Each leg of a step stool ends in a foot that must grip wet tiles without marking them. The leg is a 20 × 40 mm box with 4 mm corners, leaning 20° along its 40 mm side and 4° along the other. From the point where its axis meets the floor, a 4.8 mm blind rivet sits 36.8 mm up the axis, in the middle of the broad face towards the stool's centre; its head may be up to 16 mm across. The leg stands on a loose level metal plate, 19 × 41 mm, whose underside is 5 mm above the floor. The worst load is 1,150 N. A tube end leaves room for the foot up to 59 mm along the axis. Volume is 100,000 a year for this hand.

Grip without marks calls for a soft black TPE, injection moulded as a socket with a level sole. The plate spreads the load to 1,150 / 765 = 1.5 MPa on the 5 mm floor.

The socket starts at the leg's own size and narrows by 0.5° a side, so it tightens as it is pushed on and also releases from the core. It reaches about 47 mm up the axis, past the rivet. Walls start at 2.4 mm and the outside tapers by 1°. The rivet hole is 4.9 mm, and a wide head suits the soft wall.

Five grooves lie across the sole, each 15 × 3 mm and 2 mm deep, at 7 mm pitch measured square to the leg. They stop about 3 mm short of its sides and leave 3 mm of rubber above them. The lowest 3.5 mm is set in by 1 mm, with rounded edges.

The model, in FreeCAD:

```python
"""Right foot. The origin is the middle of the mouth, z up the leg. The socket narrows, and so grips the leg."""

import math

import FreeCAD as App
import Part
from FreeCAD import Vector

LEG_W, LEG_D, LEG_R = 20, 40, 4
LEAN, SPLAY = 20, 4  # along the leg's 40 mm side and its 20 mm side; the foot stands out from the stool's middle
LEG_X, LEG_Y = 160.5, 78  # middle of a leg's top
FOOT_AT, FOOT_RIVET = 170.5, 181
HEIGHT = 207
RIB_H = 0.6
TREAD = 2.2
FOOT_WALL, FOOT_R, SOLE_H, SOLE_INSET = 2.4, 2, 3.5, 1
FOOT_FLOOR, GROOVES, GROOVE_PITCH, GROOVE_L, GROOVE_W, GROOVE_H = 5, 5, 7, 15, 3, 2
DRAFT, CORE_DRAFT = 1, 0.5
BLIND_HOLE = 4.9
UNDER = HEIGHT - RIB_H - TREAD
FRAME = App.Placement(Vector(0, -LEG_Y, UNDER), App.Rotation(Vector(1, 0, 0), -LEAN))
RIGHT = FRAME * App.Placement(Vector(LEG_X, 0, 0), App.Rotation(Vector(0, 1, 0), -SPLAY))


def level(z, at=0):
    """The level plane z above the floor, as a right leg sees it from a place on its axis."""
    up = App.Placement(Vector(0, 0, at), App.Rotation())
    return up * RIGHT.inverse() * App.Placement(Vector(0, 0, z), App.Rotation())


def above(z):
    """All the space around the foot that is above the level z."""
    space = Part.makeBox(4 * HEIGHT, 4 * HEIGHT, HEIGHT, Vector(-2 * HEIGHT, -2 * HEIGHT, 0))
    space.Placement = level(z, FOOT_AT)
    return space


def round_outline(centres, radius, z):
    """A closed outline with an arc around each centre; they run counterclockwise from the lower right."""
    turn = 360 / len(centres)
    arcs = [
        Part.makeCircle(radius, Vector(x, y, z), Vector(0, 0, 1), i * turn - 90, (i + 1) * turn - 90)
        for i, (x, y) in enumerate(centres)
    ]
    edges = []
    for i, arc in enumerate(arcs):
        following = arcs[(i + 1) % len(arcs)]
        start = arc.valueAt(arc.LastParameter)
        end = following.valueAt(following.FirstParameter)
        edges += [arc, Part.makeLine(start, end)]
    return Part.Wire(edges)


def drafted(centres, radius, height, draft):
    """A round-cornered solid from z = 0 to the height, which may be negative, narrowed by the draft."""
    end_radius = radius - abs(height) * math.tan(math.radians(draft))
    outlines = [round_outline(centres, radius, 0), round_outline(centres, end_radius, height)]
    return Part.makeLoft(outlines, True, True)


def foot_block(wall, taper, z, radius=0):
    """The leg's outline, grown by wall, from the foot's mouth down to the level z."""
    x, y = LEG_W / 2 - LEG_R, LEG_D / 2 - LEG_R
    corners = [(x, -y), (x, y), (-x, y), (-x, -y)]
    block = drafted(corners, LEG_R + wall, -2 * LEG_D, taper).common(above(z))
    if radius:
        bottom = min(block.Faces, key=lambda face: face.CenterOfMass.z)
        block = block.makeFillet(radius, bottom.Edges)
    return block


foot = (
    foot_block(FOOT_WALL, DRAFT, SOLE_H, FOOT_R)
    .fuse(foot_block(FOOT_WALL - SOLE_INSET, DRAFT, 0, FOOT_R / 2))
    .removeSplitter()
    .cut(foot_block(0, CORE_DRAFT, FOOT_FLOOR))
)

roof = level(GROOVE_H, FOOT_AT)
normal = roof.Rotation.multVec(Vector(0, 0, 1))
groove_x = (GROOVE_L - GROOVE_W) / 2
for i in range(GROOVES):
    y = (i - (GROOVES - 1) / 2) * GROOVE_PITCH
    z = (normal.dot(roof.Base) - normal.y * y) / normal.z
    groove = (
        drafted([(groove_x, 0), (-groove_x, 0)], GROOVE_W / 2, 4 * GROOVE_H, DRAFT)
        .translated(Vector(0, y, z - 2 * GROOVE_H))
        .cut(above(GROOVE_H))
    )
    foot = foot.cut(groove)

rivet_hole = Part.makeCylinder(
    BLIND_HOLE / 2,
    4 * FOOT_WALL,
    Vector(-LEG_W / 2 - 2 * FOOT_WALL, 0, FOOT_AT - FOOT_RIVET),
    Vector(1, 0, 0),
)

result = foot.cut(rivet_hole)
Part.show(result)
```
